We need the right end plate of a circuit breaker: it clamps three moulded poles, and the 53 kg breaker hangs from this plate and its opposite. Datum: y back from the side cover's face, z up from the shelf, x from the middle.

- Poles press on it at x = 189. Stay within x = 194; lifting points may reach 205.
- M6 screws at (y, z) 77/14, 172/14, 204/269; M5 at 18/253, 36/253.
- Side cover: seats at y = 6, M4 at x = 182, z = 24 and 252. A bracket behind starts at y = 12.5.
- The cover's lip passes above through (y, z) 2.5/291.4, 8.8/291.7, 11.8/297.5, 43.8/299.2, 43.8/301.9, 67.8/303.2.
- Lifting plates hook in at z = 242, y = 88 and 160.
- A 16 mm lever must reach the shaft at 44/200.
- One M8 earth point.

Indoor use, 4000 a year.

Everything here can come out of one flat sheet, so I stamp it from 3 mm S235 and zinc plate it. That keeps the outer face at x = 192.

The lifting points are tongues 22 wide, pushed out of the plate so that their undersides lie at z = 242. If two of the four on the breaker carry all the weight, each takes 260 N. At 8.5 mm that bends 22 x 3 mm to 67 MPa, well below 235.

Two more tabs, 14 wide, fold inward behind the cover's seats. They end at y = 9, which leaves 3.5 mm to the bracket for pressed-in M4 nuts. The nuts' 5.4 mm holes lie only 1.3 mm from the bend, which would pull them oval, so I pierce them after folding. The front of the top edge steps and leans 3° with the cover's lip, 0.2 below it.

The shaft hole is 19, so the lever passes freely. An 8 mm hole takes a pressed-in earth stud. The plate also has a crescent-shaped opening and some further holes and slots. One of these, a 5 mm hole, lies under the crescent at y/z 112/164, where the web between them is 4.8 mm. At 110/167 the web would be only 1.2 mm, which would tear or bulge in 3 mm sheet.

The model, in build123d:

```python
"""Right side plate."""

from math import atan2, cos, degrees, radians, sin, tan
from build123d import *

def polar(p, r, a):
    return (p[0] + r * cos(radians(a)), p[1] + r * sin(radians(a)))


def bearing(p, q):
    return degrees(atan2(q[1] - p[1], q[0] - p[0]))


O = (0, 0)
RIGHT = (1, 0, 0)
REAR = (0, 1, 0)
SIDES = (-1, 1)
CUT = Mode.SUBTRACT
GAP = 0.2
SHUT_OFF = 3  # the lean of an edge along which a mould's halves shut on each other
M5_HOLE = 5.5
M6_HOLE = 6.6
M4_CLINCH = 5.4
HALF_WIDTH = 192
WALL = 2.5
SIDE_T, SIDE_TOP, SIDE_FRONT, SIDE_BACK, SIDE_BOTTOM = 3, 303, WALL + GAP, 214, 3
SIDE_IN = HALF_WIDTH - SIDE_T
TIE_RODS = [(77, 14), (172, 14), (204, 269)]
ARCH, ARCH_OUTER, ARCH_INNER, ARCH_DROP = (124, 157), 37, 25, 6
EARTH_D = 8
LIFT_TABS, LIFT_TAB_W, LIFT_Z, LIFT_OUT, LIFT_WINDOW = [ARCH[0] + 36 * s for s in SIDES], 22, 242, 7, 19
SIDE_HOLES = {4: [(9, 286), (17, 288), (37, 288), (46, 288), (156, 61)], 5: [(204, 254), (47, 101), (190, 98), (18, 24), (112, 164)], 6: [(47, 113)], 8: [(ARCH[0], 213)], 17: [(14, 177)]}
SIDE_SLOTS, SHAFT_HOLE = {3: (27, 35, 19, 35), 1.4: (18, 21, 218, 240)}, 19
BULKHEAD_Y = 64
BULKHEAD_T = 4
SIDE_LEDGES = [(BULKHEAD_Y + BULKHEAD_T, 44, SIDE_TOP), (44, 12, 299), (9, SIDE_FRONT, 291.5)]  # rear end, front end and level of the ledges that the side cover laps over
SIDE_STEPS = [(y, z - (rear - y) * tan(radians(SHUT_OFF))) for rear, end, z in SIDE_LEDGES for y in (rear, end)]  # they lean with the cover's lip
TAB_Z = 253
TAB_SCREWS = [(18, TAB_Z), (36, TAB_Z)]
WING_SCREW_X = 182
WING_SCREW_Z = (24, 252)
WING_TAB_Y = 6
WING_TAB_W = 14
MAIN = (44, 200)


def side(x=0, origin=O):
    """A side view at x. The point named origin becomes the piece's own."""
    return Plane((x, -origin[0], -origin[1]), x_dir=REAR, z_dir=RIGHT)


def front(y=0):
    return Plane.XZ.offset(-y)


def top(z=0):
    return Plane.XY.offset(z)


def about(u, v, w, h):
    return (u - w / 2, u + w / 2, v - h / 2, v + h / 2)


def outline(*corners, mode=Mode.ADD):
    """A polygon in the open sketch; a corner's third number is its radius."""
    if sum(a[0] * b[1] - a[1] * b[0] for a, b in zip(corners, corners[1:] + corners[:1])) < 0:
        corners = corners[::-1]
    face = Face(Wire.make_polygon([c[:2] for c in corners]))
    for c in corners:
        if len(c) > 2:
            face = face.fillet_2d(c[2], [face.vertices().sort_by_distance((c[0], c[1], 0))[0]])
    add(face, mode=mode)


def rect(box, r=0, mode=Mode.ADD):
    outline(*[(box[u], box[v], r)[:3 if r else 2] for u, v in ((0, 2), (1, 2), (1, 3), (0, 3))], mode=mode)


def discs(d, *centres, mode=Mode.ADD):
    with Locations(*centres):
        Circle(d / 2, mode=mode)


def sector(centre, inner, outer, a, b, mode=Mode.ADD):
    rim, hub = [[polar(centre, r, t) for t in (a, (a + b) / 2, b)] for r in (outer, inner)]
    edges = [Edge.make_line(hub[0], rim[0]), Edge.make_three_point_arc(*rim), Edge.make_line(rim[2], hub[2])]
    add(Face(Wire(edges + ([Edge.make_three_point_arc(*hub[::-1])] if inner else []))), mode=mode)


def angle_section(a, corner, b, t, r):
    """Sheet of thickness t, bent to the inner radius r; a, corner and b lie on its outside."""
    first, second = bearing(a, corner), bearing(corner, b)
    bend = (second - first + 180) % 360 - 180
    inward = 90 if bend > 0 else -90
    inner = polar(corner, t / cos(radians(bend / 2)), first + bend / 2 + inward)
    outline(a, (*corner, r + t), b, polar(b, t, second + inward), (*inner, r), polar(a, t, first + inward))


def raised(sketch, plane, depth, draft=0, mode=Mode.ADD):
    """Extrudes a sketch from its plane; with draft, its walls lean in."""
    bodies = [Solid.extrude(face, plane.z_dir * depth) for face in sketch.faces()]
    if draft:
        bodies = [b.draft([f for f in b.faces() if abs(f.normal_at().dot(plane.z_dir)) < 0.5], plane, draft if depth > 0 else -draft) for b in bodies]
    add(bodies, mode=mode)


def bosses(plane, d, centres, depth, draft=0, mode=Mode.ADD):
    with BuildSketch(plane) as sketch:
        discs(d, *centres)
    raised(sketch.sketch, plane, depth, draft, mode)


def holes(plane, d, centres, depth, draft=0):
    bosses(plane, d, centres, depth, draft, CUT)


bend = 2 * SIDE_T
with BuildSketch() as crescent:
    sector(ARCH, 0, ARCH_OUTER, -4, 184)
    discs(2 * ARCH_INNER, polar(ARCH, ARCH_DROP, 270), mode=CUT)
    fillet(crescent.vertices(), 4)
with BuildPart() as p:
    with BuildSketch(side(SIDE_IN)):
        outline((SIDE_FRONT, SIDE_BOTTOM), (SIDE_BACK, SIDE_BOTTOM, 2), (SIDE_BACK, SIDE_TOP, 2), *SIDE_STEPS)
        for d, centres in SIDE_HOLES.items():
            discs(d, *centres, mode=CUT)
        discs(SHAFT_HOLE, MAIN, mode=CUT)
        discs(M6_HOLE, *TIE_RODS, mode=CUT)
        discs(M5_HOLE, *TAB_SCREWS, mode=CUT)
        discs(EARTH_D, ARCH, mode=CUT)  # M8 clinch stud, for the earth
        add(crescent.sketch, mode=CUT)
        for r, slot in SIDE_SLOTS.items():
            rect(slot, r, CUT)
        for y in LIFT_TABS:
            rect(about(y, LIFT_Z - 2, LIFT_TAB_W + 2 * SIDE_T, LIFT_WINDOW), 1, CUT)
        for z in WING_SCREW_Z:
            rect((0, WING_TAB_Y + bend + 1.5, z - WING_TAB_W / 2 - SIDE_T, z + WING_TAB_W / 2 + SIDE_T), 1, CUT)
    extrude(amount=SIDE_T)
    for y in LIFT_TABS:  # the lifting plates hook under these
        with BuildSketch(front(y)):
            angle_section((SIDE_IN, LIFT_Z + bend + 2), (SIDE_IN, LIFT_Z), (HALF_WIDTH + LIFT_OUT, LIFT_Z), SIDE_T, SIDE_T)
        extrude(amount=LIFT_TAB_W / 2, both=True)
    for z in WING_SCREW_Z:
        with BuildSketch(top(z)):
            angle_section((HALF_WIDTH, WING_TAB_Y + bend + 2), (HALF_WIDTH, WING_TAB_Y), (WING_SCREW_X - 8, WING_TAB_Y), SIDE_T, SIDE_T)
        extrude(amount=WING_TAB_W / 2, both=True)
    holes(front(WING_TAB_Y), M4_CLINCH, [(WING_SCREW_X, z) for z in WING_SCREW_Z], -SIDE_T)  # for M4 clinch nuts; pierced after folding

result = p.part
```
